Two circuit boards plugged together form a drone's camera, and they need a housing that closes round them from left and right. This is the left half; 200 a year. Datum: centre of the lens board's outer face, heights toward the processor.

- Lens board: 47 × 30 × 1.6 mm. Its lenses look out and need the face open.
- Processor board, same width: far face at 6.2 mm. A tongue 36 mm wide sticks out in front, to 23 mm ahead of centre.
- Foam strips between the boards press them apart.
- A heat sink, 28 mm wide, stands on the processor and needs air flowing from end to end.
- A cover plate lies at 15 mm. Its two 2.2 mm thread-forming screws on this side stand 23 mm out, 12 mm ahead of and behind centre, and reach 4.5 mm down.
- A mounting screw with a 4.5 mm head passes 28 mm out, 1 mm ahead.
- The surrounding cradle leaves 30 mm to the side.
- The camera goes in through an oval opening in the drone's belly. Its rear edge is 34 mm behind centre in the middle, but only 24 mm behind at 22 mm out.
- Shock: 5 g on 170 g, about 8 N.

A groove holds both boards without any screws through them. It is 6.6 mm high, and the foam strips push each board against its own face. A 1.6 mm board may come 0.16 mm thicker, so two can make the 6.2 mm stack 6.5 mm, and with a 6.3 mm groove the halves wouldn't slide on. In 6.6 mm, though, the strips would have to part a plugged 6.2 mm stack by 0.4 mm. So before printing, measure the plugged stacks of each delivery and enter the highest as STACK in the program, for both halves: the groove comes out 0.1 mm higher. The lips overlap the boards' edges by only 0.8 mm, so the components stay clear and the lens side is open.

Above the boards a channel 40 mm wide over both halves runs from end to end. It lets air through the heat sink and lets the processor board's tongue out. The cheek that remains is 7 mm thick and takes the two 1.8 mm pilot holes, 5.5 mm deep. A round notch in the flank clears the mounting screw's head.

Groove and channel open toward the centre plane, and the holes that run across are small. Printed in ASA on its outer flank, the half therefore needs no supports. The rear corner is cut off at 45 degrees, 8 mm each way, to pass the belly opening, and a pocket behind the boards saves material. The half is 27 × 42 × 17 mm.

CAD program (build123d, mm):

```python
"""Left camera case, in the drone's coordinates: the datum lies at (0, -44, 240), x points out to the left, y toward the processor, z ahead."""

from build123d import *

PCB = 1.6
PLAY = 0.2  # round the boards' edges; half of it over their stack
SEAM = 0.08  # half the gap between the two halves of the case
LEFT = 1
RIGHT = -1
SIDES = (LEFT, RIGHT)
PILOT_D = 1.8
CAMERA_Z = 240
CAMERA_BOARD = (47, 30)
CAMERA_BOARD_Y = -42.4
CASE_HALF, CASE_REAR, CASE_FRONT, CASE_CORNER, CASE_FACE = 27, 215, 257, 8, -46
MODULE_Y = -37.8
STACK = 6.5  # both boards plugged together, at their thickest; before printing, enter the highest measured in the delivery
CASE_ROOF, CASE_CHEEK, CASE_SCREW_X, CASE_SCREW_Z = -29, 20, 23, (228, 252)
MOUNT_SCREW_X = 28
MOUNT_SCREW_Z = 241


def level(y):
    """The plane at height y, with x and z as its axes; it faces the lens side."""
    return Plane.XZ.offset(-y)


CASE_SCREWS = [(side * CASE_SCREW_X, z) for side in SIDES for z in CASE_SCREW_Z]
MOUNT_SCREWS = [(side * MOUNT_SCREW_X, MOUNT_SCREW_Z) for side in SIDES]

rear, front = (CAMERA_Z + end * CAMERA_BOARD[1] / 2 for end in (-1, 1))
room = lambda wide, y0, y1, z0, z1: Solid.make_box(wide, y1 - y0, z1 - z0, Plane((0, y0, z0)))
with BuildPart() as case:
    with BuildSketch(level(CASE_ROOF)):
        Polygon((SEAM, CASE_REAR), (CASE_HALF - CASE_CORNER, CASE_REAR), (CASE_HALF, CASE_REAR + CASE_CORNER), (CASE_HALF, CASE_FRONT), (SEAM, CASE_FRONT), align=None)
        with Locations(MOUNT_SCREWS[0]):
            Circle(2.8, mode=Mode.SUBTRACT)
    extrude(amount=CASE_ROOF - CASE_FACE)
    add([room(CAMERA_BOARD[0] / 2 - 0.8, CASE_FACE, MODULE_Y + 2, rear + 0.8, front - 0.8),
         room(CAMERA_BOARD[0] / 2 + PLAY, CAMERA_BOARD_Y - PCB, CAMERA_BOARD_Y - PCB + STACK + PLAY / 2, rear - PLAY, front + PLAY),
         room(CASE_CHEEK, MODULE_Y - PCB - PLAY, CASE_ROOF, CASE_REAR, CASE_FRONT),
         room(CASE_HALF - CASE_CORNER - 1, CASE_FACE + 1.5, CASE_ROOF, CASE_REAR + 1.5, rear - 1.6)], mode=Mode.SUBTRACT)
    with BuildSketch(level(CASE_ROOF)):
        with Locations(*CASE_SCREWS[:2]):
            Circle(PILOT_D / 2)
    extrude(amount=5.5, mode=Mode.SUBTRACT)

result = case.part
```
